A robot's cable harness enters through a removable steel panel, 6 mm thick, at the back of its base, and must be held 245 mm inside so that harness and panel come out together. Take the panel's inner face as datum and heights from the base's underside. The panel has two 9 mm holes, 44 mm apart and 60 mm up. The cable clamp is a block 65 mm wide, 30 mm long and 56 mm high, with two M6 screws 49 mm apart across the bar. Everything must pass an opening from 46 to 190 mm high. Allow for a fitter pulling on the harness with 200 N. Quantity: 3,000 a year.

This is a short cantilever, so a plain length of flat bar is enough. I saw it from 6061-T6, 70 x 20 mm and 260 mm long, and drill and tap it with no other machining.

The width carries the 65 mm clamp with a little to spare. Lying flat at 60 mm height, the bar spans 50 to 70 mm and the clamp's top comes to 126, so both pass the opening.

A 200 N pull at 245 mm gives 49 N m. Across the flat section that is 49,000 / (70 × 20² / 6) = 10.5 MPa. At the panel the bar levers on its lower edge, 10 mm from the screws, so each of the two M8 takes about 2.5 kN. Their threads run 22 mm into the end grain for that reason.

The clamp's M6 threads go right through the 20 mm, which is simpler to tap than a blind hole.

CAD program (build123d, mm):

```python
"""Clamp bar."""

from collections import namedtuple
from build123d import *

PITCH = {4: 0.7, 5: 0.8, 6: 1, 8: 1.25, 10: 1.5, 12: 1.75, 16: 2, 20: 2.5, 24: 3}
CLAMP_BAR_L, CLAMP_BAR_W, CLAMP_BAR_T, CLAMP_BAR_UP = 260, 70, 20, 60
CLAMP_BORES = dict(large=35, medium=31, small=22, fine=14)


def frame(at, z, x):
    return Location(Plane(at, x_dir=x, z_dir=z))


def spots(place, pattern):
    return [place * Pos(x, y) for x, y in pattern]


HERE = Location()
Drilled = namedtuple("Drilled", "place d depth tap thread ream", defaults=(0, 0, 0))  # place: the mouth, z out of the metal


def tapped(places, size, length, through=False, runout=3):
    return [Drilled(p, size - PITCH[size], length if through else length + runout * PITCH[size], size, length) for p in places]


def outline(points):
    """A face through (x, y) corners; a third number rounds that corner."""
    face = Face(Wire.make_polygon([p[:2] for p in points]))
    for x, y, *radius in points:
        if radius and radius[0]:
            face = face.fillet_2d(radius[0], [face.vertices().sort_by_distance((x, y, 0))[0]])
    return face if face.normal_at().Z > 0 else -face


def spun(points, place=HERE):
    """A solid of revolution through (diameter, z) corners."""
    return place * Solid.revolve(Plane.XZ * outline([(d / 2, *rest) for d, *rest in points]), 360, Axis.Z)


def cut(*solids):
    add(list(solids), mode=Mode.SUBTRACT)


def drill(holes):
    """Drilled holes with their points; threads stand at the major diameter."""
    tools = []
    for h in holes:
        d = h.ream or h.d
        mouth = [(h.tap, 0), (h.tap, -h.thread), (d, -h.thread)] if h.tap else [(d, 0)]
        shank = [(d, -h.depth)] if h.depth > h.thread else []
        tools.append(spun([(0, 0), *mouth, *shank, (0, -h.depth - 0.3 * h.d)], h.place))
    cut(*tools)


def clamp_screws(size):
    return [(0, side * (CLAMP_BORES[size] / 2 + 7)) for side in (1, -1)]


CLAMP_BAR_SCREWS = [(x, CLAMP_BAR_UP) for x in (-22, 22)]
BASE_CLAMP = frame((0, CLAMP_BAR_UP + CLAMP_BAR_T / 2, 15 - CLAMP_BAR_L), (0, 1, 0), (0, 0, -1))
CLAMP_BAR_HOLES = tapped(spots(HERE, CLAMP_BAR_SCREWS), 8, 22) + tapped(spots(BASE_CLAMP, clamp_screws("large")), 6, CLAMP_BAR_T, True)

with BuildPart() as bar:
    with BuildSketch(), Locations((0, CLAMP_BAR_UP)):
        Rectangle(CLAMP_BAR_W, CLAMP_BAR_T)
    extrude(amount=-CLAMP_BAR_L)
    drill(CLAMP_BAR_HOLES)

result = bar.part
```
